In a robot vacuum cleaner, air leaves the dust box through a flat filter in its lid and enters a duct just above. This part seals the gap between them. Datum: the middle of the filter, at the lid's top face.

- Filter: 50 × 96 mm with 3 mm corners, flush with the lid.
- Duct: flat underside 2.8 mm above the lid, 59 mm wide, reaching 53 mm from the middle at its nearer end. Its openings cover 47 × 91 mm.
- The box slides out along the filter's short side and back in, at every emptying. The lid's edge has a 1.4 mm chamfer.
- Suction 2,700 Pa; dry air with fine dust.
- The part stays on the duct when the box is out.
- 100,000 a year.

The seal must give way to a sliding lid and still fill the gap. Foam does this with little force. An adhesive back holds it on the duct, and a steel-rule die cuts it from sheet.

It is 4 mm thick, so the 2.8 mm gap squeezes it by 30%. With the box out it hangs 1.2 mm below the lid's level. That is less than the lid's 1.4 mm chamfer, so the edge slides under the foam and does not push it off.

The frame is 5 mm wide: 58 × 104 mm outside, 48 × 94 mm inside. It covers the filter's rim by 1 mm and the lid around it by 4 mm, so air can't pass round the filter's edge. The inside stays clear of the duct's openings, and the outside keeps 0.5 mm within the duct's width.

The part in CadQuery (millimetres):

```python
"""Filter gasket, as cut. The filter's middle lies at x = -81, y = -9, with x along its short side.
z = 0 is the free lower face, which hangs 1.2 below the lid's top face when the box is out; the face at z = 4 sticks to the duct."""

import cadquery as cq

FILTER = (-81, -9)
FILTER_W = 50
FILTER_L = 96
GASKET = 4


def filter_block(grow):
    return (
        cq.Workplane("XY")
        .center(*FILTER)
        .rect(FILTER_W + 2 * grow, FILTER_L + 2 * grow)
        .extrude(GASKET)
        .edges("|Z")
        .fillet(3 + grow)
    )


foam = filter_block(4).cut(filter_block(-1))

result = foam
```
